Below the table of a meat band saw, a ball-bearing roller backs the blade, and this post holds it off the housing's back wall. The wall has two 5.5 mm holes, one 10 mm above and one 10 mm below the height of the roller's axis, for M5 screws from behind; the roller (16 mm across, 5 mm wide, 5 mm bore) turns on a horizontal axis parallel to the wall and 9.2 mm in front of it, with its middle 11.5 mm to the right of the holes, on an M5 screw with a 3 mm spacer beside it. Feeding presses the roller towards the wall with up to 100 N, wet bone dust falls on everything, and 1,000 saws a year take one each.

The post is a plain block with three threads, because everything it meets is a screw. It is sawn from 12 x 16 mm stainless 303 bar, 32 mm long: the steel resists the wet dust and taps cleanly.

Its 12 mm width puts the right face 6 mm from the holes. With the 3 mm spacer and half the roller, that brings the roller's middle to 11.5 mm. The 16 mm depth leaves 4.3 mm of steel in front of the roller's thread.

The push lies 5.5 mm outside the post's edge, so it tries to tip the post. The two screws, 6 mm inside that edge, hold it with 100 x 5.5 / 6 = 92 N between them, which is little for M5.

The roller's thread crosses midway between the other two, with 5 mm of metal on each side.

The part in FreeCAD (millimetres):

```python
"""Roller post."""

import FreeCAD as App
import Part
from FreeCAD import Vector

BACK = 79
BACK_WALL = 6
FLOOR = BACK - BACK_WALL
BLADE_BACK = 55.5
POST = (12, 16, 32)
POST_PITCH = 20
ROLLER_Y = BLADE_BACK + 8.3

post = Part.makeBox(*POST, Vector(-POST[0] / 2, -POST[1], -POST[2] / 2))
holes = [
    Part.makeCylinder(2.5, POST[1] + 2, Vector(0, -POST[1] - 1, z), Vector(0, 1, 0))
    for z in (-POST_PITCH / 2, POST_PITCH / 2)
]
holes.append(
    Part.makeCylinder(
        2.5,
        POST[0] + 2,
        Vector(-POST[0] / 2 - 1, ROLLER_Y - FLOOR, 0),
        Vector(1, 0, 0),
    )
)
post = post.cut(holes)

result = post
Part.show(result)
```
